- Takes the plug for a motor's brake and thermistor leads, under the terminal board inside a flameproof housing.
- Datum: the board's face, heights measured away from it.
- Board: 1.6 mm thick, four 1.0 mm holes in a row, 2.54 mm apart.
- Plug: body 9.26 x 4.1 mm, starting 1 mm from the board, with four contacts at the same pitch. A latch barb 3 mm wide stands 0.45 mm out of one long side, its catching edge at 5.75 mm. The other side has a groove 1.1 mm wide, 2.74 mm off the middle.
- Circuits: 24 V at 0.42 A, and 2.5 V at 1 mA.
- It must hold the plug against shaking and refuse it the wrong way round.
- 800 a year.

Eight hundred a year don't justify a mould of our own, so this is a catalogue type: a shell moulded in PA6 V0 with four straight pins.

The shell is 10.96 x 5.8 mm and 7 mm high, with 0.8 mm walls, which leaves the plug 0.05 mm all round. That close fit steadies the plug, so that shaking doesn't work on the contacts.

A window, 3.4 mm wide and from 4.2 to 5.8 mm high, catches the latch barb. In the opposite wall a 1 mm rib stands off the middle and runs in the plug's groove. Turned round, the plug meets the rib with its plain side and won't enter, so 24 V can't reach the thermistors.

The pins are 0.7 mm thick, for the 1.0 mm holes. They reach 4.5 mm into the shell and come 1.5 mm through the board for soldering. Their tips stay 2.5 mm below the rim, out of harm's way.

CAD program (CadQuery, mm):

```python
"""Auxiliary socket."""

import cadquery as cq

PCB_T = 1.6
FEEDBACK = dict(poles=8, pitch=2.54, pin=0.7, drill=1.0, socket=(5.8, 7))
AUXILIARY = dict(FEEDBACK, poles=4)
SHROUD = 0.8
SHROUD_FLOOR = 1
PIN_TIP = 4.5


def poles_of(kind):
    return [((k - (kind["poles"] - 1) / 2) * kind["pitch"], 0) for k in range(kind["poles"])]


def socket_length(kind):
    return kind["poles"] * kind["pitch"] + SHROUD


def shroud(kind):
    """A socket's shell, with a key rib off its middle and a window for the plug's latch."""
    length, (depth, height) = socket_length(kind), kind["socket"]
    cavity = (
        cq.Workplane("XY", origin=(0, 0, SHROUD_FLOOR))
        .rect(length - 2 * SHROUD, depth - 2 * SHROUD)
        .extrude(height)
    )
    rib = (
        cq.Workplane("XY", origin=(length / 4, depth / 2 - SHROUD, 0))
        .rect(1, 1)
        .extrude(height)
    )
    window = cq.Workplane("XY", origin=(0, -depth / 2, height - 2)).box(3.4, 2 * SHROUD + 0.2, 1.6)
    return (
        cq.Workplane("XY")
        .rect(length, depth)
        .extrude(height)
        .cut(cavity)
        .union(rib)
        .cut(window)
    )


kind = AUXILIARY

pins = (
    cq.Workplane("XY", origin=(0, 0, PIN_TIP))
    .pushPoints(poles_of(kind))
    .circle(kind["pin"] / 2)
    .extrude(-(PIN_TIP + PCB_T + 1.5))
)

result = shroud(kind).union(pins)
```
